- The moving plate of a spring-applied holding brake. Springs push it against a friction disc; a magnet pulls it back 0.15 mm, at most 0.18 mm when new and 0.28 mm when the disc is worn.
- Datum: the brake's axis and the magnet's pole face.
- Magnet: ring poles of 33 to 46 mm and 58 to 72 mm diameter, 290 ampere-turns at worst. Pockets and slots take 300 mm² from the outer pole.
- Six springs, 5.2 mm outside, on a 65 mm circle, every 60° from 45°; 263 N together.
- Three fixed steel posts, 6 mm in diameter, on the same circle at 15°, 135° and 255°. They guide the plate and stop it turning. Their nominal length will follow from its thickness.
- Disc: rubs between 50 and 58 mm diameter; 2.5 N m on this face at the lining's least friction of 0.35, and more where it grips better.
- Shaft 17 mm, housing bore 74.8 mm. At assembly the plate passes over a 32 mm bearing on the shaft.
- The gap is not adjusted at assembly. 12,000 a year.

This plate closes the magnet's circuit, so flux sets its thickness. Overcoming 263 N with poles of 806 and 1,020 mm², the outer one less its pockets and slots and those of the plate, takes about 0.55 mWb. All of that crosses the plate at 46 mm diameter, where 3.8 mm of thickness offers 549 mm²: about 1.0 T, which low-carbon DC01 carries with reserve. Bore and outside, 33 and 72 mm, match the poles.

The posts pass through slots 6.25 mm wide, open at the rim. Closed holes would leave a web of under 0.4 mm there. The slots end at 29.4 mm radius, just outside the rubbing ring. Braking loads each post with 2.5 N m / 32.5 mm / 3 = 26 N at the least friction; twice that friction would make it 51 N, still little for a steel plate of this thickness.

The plate is blanked from 4 mm strip and ground flat to 3.8 mm, because its thickness is part of a gap that nobody adjusts. Zinc covers everything but the rubbing face, where it would change the friction.

CAD program (CadQuery, mm):

```python
"""Armature. The rubbing face lies on z = 0; the magnet's pole face is at z = 3.95 while the brake holds."""

import cadquery as cq

YOKE_D = 72
BRAKE_PCD = 65
SPACER_ANGLES = range(15, 360, 120)
ARMATURE_T = 3.8
ARMATURE_BORE = 33
SPACER_D = 6
GUIDE_SLOT = SPACER_D + 0.25
bore = ARMATURE_BORE
slot_w = GUIDE_SLOT
thickness = ARMATURE_T

plate = (
    cq.Workplane("XY")
    .circle(YOKE_D / 2)
    .circle(bore / 2)
    .extrude(thickness)
    .polarArray(BRAKE_PCD / 2 + 5, SPACER_ANGLES[0], 360, len(SPACER_ANGLES))
    .slot2D(10 + slot_w, slot_w)
    .cutBlind(thickness)
)

result = plate
```
